- Stiffens a long sheet panel in a machine's guard, lengthwise, on its inner face.
- Panel: 2 mm steel, 2360 mm long from outside to outside. Both ends are folded inward with a 6 mm inside radius, which leaves 2344 mm flat.
- Three of these ribs lie on each panel. Three uprights, 30 mm wide, cross them on the inside and join them, 490, 1060 and 1630 mm from one end of the panel.
- A person leaning on the panel pushes with 400 N. The ribs lie 460, 730 and 1100 mm above the floor, and the uprights are held by them alone. They pass on little of a push at the top rib, so reckon with 353 N at the middle of that one.
- It is coated together with the panel. 180 a year.

A rib this long needs depth more than metal. I take hollow section 30 x 20 x 2 in S235 and saw it to 2340 mm, which ends 2 mm short of each bend.

The ribs' mean height is 763 mm, and the top one lies 337 mm above it. With stiff uprights it keeps 1/3 + 337² / (303² + 33² + 337²) = 0.88 of a push at its own height, which is 353 N.

The share of 353 N gives 353 x 2340 / 4 = 207,000 N mm. The section's modulus is 1020 mm³ with its rounded corners, so it sees about 203 MPa even without help from the sheet. S235 yields at 235 MPa, so the rib springs back. A flat bar of the same weight, 30 x 6, has only 180 mm³. By the same sum it would reach 1150 MPa, so it would stay bent.

The wide side lies on the sheet, where both of its edges can be stitch welded. The other wide side gives the uprights a flat seat. There are no holes and no end cuts other than square ones, so the saw alone makes it.

The part in build123d (millimetres):

```python
"""Long rib."""

from build123d import *

def both(half, about=0):
    return about - half, about + half


RIB = (30, 20, 2)
LONG_RIB = 2340
CUT = Mode.SUBTRACT
WAYS = {"+x": (1, 0, 0), "-x": (-1, 0, 0), "+y": (0, 1, 0), "-y": (0, -1, 0), "+z": (0, 0, 1), "-z": (0, 0, -1)}


def outline(corners):
    """A polygon; a third number rounds that corner."""
    with BuildSketch() as shape:
        Polygon(*[c[:2] for c in corners], align=None)
        for u, v, radius in (c for c in corners if len(c) == 3):
            fillet(shape.vertices().sort_by_distance((u, v, 0))[0], radius)
    return shape.sketch


def oblong(us, vs, radius=0):
    corners = [(us[0], vs[0]), (us[1], vs[0]), (us[1], vs[1]), (us[0], vs[1])]
    return [(*c, radius) for c in corners] if radius else corners


def across(axis, level):
    return {"x": Plane.YZ.offset(level), "y": Plane.XZ.offset(-level), "z": Plane.XY.offset(level)}[axis]


def prism(axis, span, *outlines, mode=Mode.ADD):
    """Outlines in the two other axes, extruded over `span`."""
    faces = [(across(axis, min(span)) * outline(corners)).face() for corners in outlines]
    extrude(faces, abs(span[1] - span[0]), dir=WAYS["+" + axis], mode=mode)


def hollow_section(axis, span, w, h, wall):
    prism(axis, span, oblong(both(w / 2), both(h / 2), 2 * wall))
    prism(axis, span, oblong(both(w / 2 - wall), both(h / 2 - wall), wall), mode=CUT)


length = LONG_RIB

with BuildPart() as piece:
    hollow_section("x", both(length / 2), *RIB)

result = piece.part
```
